Two of these parts join the plates of a gauge's movement, 11 mm apart, and also stop its toothed sector at either end of its swing. Heights count from the lower plate's upper face: the sector's edge strikes between 4.6 and 6.2 mm, 2 mm from the part's axis and with an estimated 3.3 N, and on one of the two a hairspring's eye, 3.5 mm inside and 0.8 mm wide, is soldered on at 2.1 mm. Both plates are 1.21 mm thick with reamed 2.5 mm holes, and a dial lies 1.6 mm above the upper one; at two per gauge, 40,000 a year are needed, running in silicone oil.

At 40,000 a year, a small stepped pin is best cold headed, which wastes hardly any metal. Brass C260 is ductile enough for that and for riveting, and it takes solder.

The body is 4 mm in diameter, so its flank is the sector's stop, and 11 mm long, so its shoulders set the plates' distance. At each end a 2.5 mm spigot passes through the plate and is riveted to a head 3.8 mm wide and 0.8 mm high, which clears the dial. Strength decides nothing here: 3.3 N at mid-length bends the spigots with 3.3 × 11 / 8 = 4.5 N mm, or 3 MPa.

The hairspring's eye needs a seat that fixes its height. A groove 1 mm wide and 3.5 mm in diameter does that, and it is rolled, since a heading die cannot form an undercut. There is one at 2.1 mm from each shoulder, so the column fits either way up and one part serves both places. The sector strikes the plain length between the grooves.

The model, in OpenSCAD:

```openscad
// Column.

$fn = 96;

LEDGE_Z = 10;
PLATE_T = 1.21;
PLATE_GAP = 11;
FLOOR_Z = LEDGE_Z + PLATE_T;
PINION_Z = 15;
COLUMN_D = 4;
RIVET_D = 2.5;
RIVET_HEAD_D = 3.8;
RIVET_HEAD_H = 0.8;
RIVET_HEAD_R = 0.5;
COLLET_L = 2.5;
HAIR_W = 0.8;
COLLET_Z = PINION_Z - COLLET_L;
HAIR_Z = COLLET_Z + HAIR_W;
GROOVE_D = 3.5;
GROOVE_W = 1;
GROOVES = [HAIR_Z - FLOOR_Z, PLATE_GAP - HAIR_Z + FLOOR_Z];  // a column takes the hairspring's eye either way up

// A spigot through a plate under z = 0 with its set head, from the axis outward.
function rivet_end() =
    let (end = -PLATE_T - RIVET_HEAD_H, r = RIVET_HEAD_R)
    concat(
        [[0, end]],
        [for (a = [-90 : 3.75 : 0]) [RIVET_HEAD_D / 2 - r + r * cos(a), end + r + r * sin(a)]],
        [[RIVET_HEAD_D / 2, -PLATE_T], [RIVET_D / 2, -PLATE_T], [RIVET_D / 2, 0]]
    );

// The lower half of the column's half section (radius, z).
module half_column() {
    polygon(concat(
        rivet_end(),
        [[COLUMN_D / 2, 0], [COLUMN_D / 2, PLATE_GAP / 2], [0, PLATE_GAP / 2]]
    ));
}

module column_grooves() {
    for (z = GROOVES)
        translate([GROOVE_D / 2, z - GROOVE_W / 2])
            square([COLUMN_D / 2, GROOVE_W]);
}

module column() {
    rotate_extrude()
        difference() {
            union() {
                half_column();
                translate([0, PLATE_GAP]) mirror([0, 1]) half_column();
            }
            column_grooves();
        }
}

column();
```
